A loading trolley's rails must stand level with a wash cabinet's when it docks, though the shop floor isn't flat. Under each rail a small roller runs up a fixed ramp. Heights are above the floor.

- Base: the sill's front, from 548 to 648 mm; between its rounded corners it is flat from 551 to 645 mm.
- Roller: 30 mm in diameter, 15 mm wide. Docked, its axis is 45 mm from the sill and its underside at 600 mm.
- Empty, the trolley weighs 220 kg and may stand 10 mm low; loaded, 820 kg and 3 mm low. Half the weight rests on the two rollers. The push must stay below 300 N.
- A trolley tube passes at 608 mm, from 120 mm outward.
- Load on one ramp: a carriage roller presses with 3.2 kN 105 mm ahead of the ramp's roller, and the rear castors stand 1,351 mm behind it: 3.2 × 1,456 / 1,351 = 3.45 kN. Allow 4 kN.
- Dripping detergent.
- 80 a year.

The roller needs a track as wide as itself, so the ramp is simply a profile laser-cut from 15 mm stainless 304 plate, with the cut edge as the track. It is welded upright to the sill.

The track has three parts. A lead-in rises 7 mm in 40, for an empty trolley on a low floor: 110 × 9.81 × 7 / 40 = 189 N of push. The last 3 mm is spread over 105 mm, 1 in 35, so that a loaded trolley can climb it: 410 × 9.81 / 35 = 115 N. A level stretch of 32 mm then holds the docked roller at 600 mm, so the rail's height doesn't depend on the exact stopping place.

The ramp stands 195 mm out from the sill, and its underside slopes so that it deepens toward the root. Even with 4 kN right at the tip, no section sees more than about 108 MPa. At the sill the plate rises to 96 mm, 93 mm of it on the flat, which gives the weld a long hold.

CAD program (build123d, mm):

```python
"""Docking ramp. Lifts the nose of a trolley that stands up to 10 low to the level of the chamber's rails, at last by 1 in 35."""

from build123d import *

X, Y, Z = Vector(1, 0, 0), Vector(0, 1, 0), Vector(0, 0, 1)
SILL_Z = 648
SILL_H = 100
PANEL_Z = SILL_Z - SILL_H
NOSE_ROLLER_Z = 615
NOSE_ROLLER_D = 30


def both(half):
    return (-half, half)


def outline(*points):
    return Face(Wire.make_polygon(points))


def along(axis, span, section, mode=Mode.ADD):
    """Extrudes a section over a span of one axis; it is drawn in the other two, in the order x, y, z."""
    plane, way = {"x": (Plane.YZ, X), "y": (Plane.XZ, Y), "z": (Plane.XY, Z)}[axis]
    extrude(Pos(way * span[0]) * (plane * section), span[1] - span[0], dir=way, mode=mode)


top = NOSE_ROLLER_Z - NOSE_ROLLER_D / 2
with BuildPart() as ramp:
    along("y", both(7.5), outline((0, PANEL_Z), (0, SILL_Z - 4), (-12, SILL_Z - 4), (-18, top), (-50, top), (-155, top - 3), (-195, top - 10), (-195, top - 20), (-40, PANEL_Z)))

result = ramp.part
```
